This part links a gearmotor to a two-way roller clutch in a prosthetic hand: turning either way, it must first push the locked rollers free and then drive the cam. Distances run from the gearhead's face. The 4 mm shaft has two flats 3 mm apart and ends at 6.2 mm. A 6 mm hole surrounds it from 1 to 3 mm, then a 9.8 mm one to 4 mm. The fixed race, 9.5 mm in bore, spans 6.4 to 10.4 mm. Four 2 mm rollers stand on a 3.75 mm radius, 35° either side of the cam's long axis. The cam's flanks pass the axis at 2 mm and open outward at 8.5°. Torque is 0.85 N m when closing and up to 1.2 N m when freeing a jam. Yearly need: 90.

Order of contact decides the shape. Two prongs reach between the rollers, with flanks that also pass the axis at 2 mm but slope at 22°. Each prong meets its roller after about 2.5° and lies flat on the cam after 22 − 8.5 = 13.5°, so the rollers are always free before the cam moves.

The prongs' outside is 9.1 mm, 0.2 mm clear of the race all round, and they end 0.3 mm short of its far side. Their tips are bevelled over 0.5 mm to find their way between the rollers.

The shaft is short, so a 5.7 mm nose reaches back into the 6 mm hole and gives the flats 5 mm of bearing. The pressure at their edges is then roughly 160 MPa closing and 220 MPa freeing a jam.

The body is turned from 42CrMo4, slotted, broached and hardened to 50 HRC. The broached hole has 0.06 mm of play to allow for distortion.

The part in CadQuery (millimetres):

```python
"""Clutch dog. Its two prongs push the locking rollers free, then drive the cam."""

import math
import cadquery as cq


def polar(radius, angle):
    return radius * math.cos(math.radians(angle)), radius * math.sin(math.radians(angle))


QUENCH_PLAY = 0.06
SHAFT_D = 4
SHAFT_FLAT = 1.5
DOG_X, DOG_HUB_L, DOG_D, PRONG_LEAD_IN = 3.3, 2.9, 9.1, 0.5
DOG_NOSE_X, DOG_NOSE_D = 1.2, 5.7
FLANK_OFFSET = 2
PRONG_SLOPE = 22
CLUTCH_X = 6.4
CLUTCH_W = 4

DOG_END = CLUTCH_X + CLUTCH_W - 0.3
DOG_PROFILE = [(0, DOG_NOSE_X), (DOG_NOSE_D, DOG_NOSE_X), (DOG_NOSE_D, DOG_X), (DOG_D, DOG_X), (DOG_D, DOG_END - 0.3), (DOG_D - 0.6, DOG_END), (0, DOG_END)]


def flank(slope, x, back=0):
    """The place at x on the flank of a prong or of the cam, or so far behind it."""
    c, s = polar(1, slope)
    return x, (FLANK_OFFSET + back + abs(x) * s) / c


def between_prongs(back=0):
    half = [flank(PRONG_SLOPE, x, back) for x in (DOG_D, 0, -DOG_D)]
    return [*half, *[(-x, -y) for x, y in half]]


body = (
    cq.Workplane("XZ")
    .polyline([(d / 2, z) for d, z in DOG_PROFILE])
    .close()
    .revolve(360, (0, 0, 0), (0, 1, 0))
)

gap = (
    cq.Workplane("XY", origin=(0, 0, DOG_X + DOG_HUB_L))
    .polyline(between_prongs())
    .close()
    .extrude(DOG_END - DOG_X - DOG_HUB_L)
)

lead_in = (
    cq.Workplane("XY", origin=(0, 0, DOG_END - PRONG_LEAD_IN))
    .polyline(between_prongs())
    .close()
    .workplane(offset=PRONG_LEAD_IN)
    .polyline(between_prongs(PRONG_LEAD_IN))
    .close()
    .loft(ruled=True)
)

bore_l = DOG_X + DOG_HUB_L - DOG_NOSE_X
bore = (
    cq.Workplane("XY", origin=(0, 0, DOG_NOSE_X))
    .circle((SHAFT_D + QUENCH_PLAY) / 2)
    .extrude(bore_l)
    .intersect(
        cq.Workplane("XY", origin=(0, 0, DOG_NOSE_X))
        .rect(DOG_D, 2 * SHAFT_FLAT + QUENCH_PLAY)
        .extrude(bore_l)
    )
)

result = body.cut(gap).cut(lead_in).cut(bore)
```
